Each fork of a pallet truck is levelled by the length of a pull rod. The rod comes in two halves, and this part joins them and sets the length.

- Front half: a steel bar end, 30 x 25 mm. Rear half: a steel tube, 28 mm outside with a 6 mm wall. Their ends face each other 50 mm apart on one axis.
- Either end can be bored or threaded to 20 mm, with up to 36 mm of useful depth.
- Pull: 18 kN at every lift.
- 1 mm of rod length moves the fork's tip by about 5 mm, so one turn should change the rod by about 1 mm.
- Setting is done with the rod pinned in place, using spanners in the 50 mm gap. It must then stay locked.
- 600 a year.

One turn has to move the rod by 1 mm, and a normal turnbuckle is too coarse. Opposite threads of 1.5 and 2.5 mm pitch would add up to 4 mm. With both threads right-handed, the pitches subtract to 1 mm a turn.

So one end is M20 x 1.5 and the other M20 x 2.5, each 47 mm long with 41 mm of thread. At the middle setting 28 mm is engaged at each end, with 8 mm of thread depth left to screw in. The 24 mm hexagon is 12 mm wide, which leaves 19 mm on each side of it in the gap for a 10 mm lock nut and its travel.

Beside the hexagon each thread runs out into a relief 16.4 mm across, with a root of one radius. There 18 kN on 211 mm² is 85 MPa. The load repeats at every lift, so the part is turned from 42CrMo4 hexagon bar and blackened.

The part in OpenSCAD (millimetres):

```openscad
// Rod adjuster. Two right-hand threads, 1.5 and 2.5 mm: one turn sets the rod by 1 mm.

$fn = 96;

SIDES = [-1, 1];  // the two ends

flats = 24;
width = 12;
end = 47;
d = 20;
chamfer = 1.5;

// ADJUSTER_RELIEF: diameter, width
neck = 16.4;
relief = 6;

z0 = width / 2;
z1 = width / 2 + end;
half = [[0, z1], [d / 2 - chamfer, z1], [d / 2, z1 - chamfer]];

// Half a profile and its mirror image.
function both_ends(half) = concat(
    half,
    [for (i = [len(half) - 1 : -1 : 0]) [half[i][0], -half[i][1]]]
);

module hexagon(flats, z0, z1) {
    translate([0, 0, z0])
        cylinder(d = flats / cos(30), h = z1 - z0, $fn = 6);
}

// A thread's relief whose root is one radius, as (radius, z).
module round_relief(neck, width, z) {
    translate([(neck + width) / 2, z])
        circle(d = width);
}

module adjuster() {
    rotate_extrude()
        difference() {
            union() {
                polygon(both_ends(half));
                translate([0, -z0 - relief / 2])
                    square([(neck + relief) / 2, width + relief]);
            }
            for (s = SIDES)
                round_relief(neck, relief, s * (z0 + relief / 2));
        }
    hexagon(flats, -z0, z0);
}

adjuster();
```
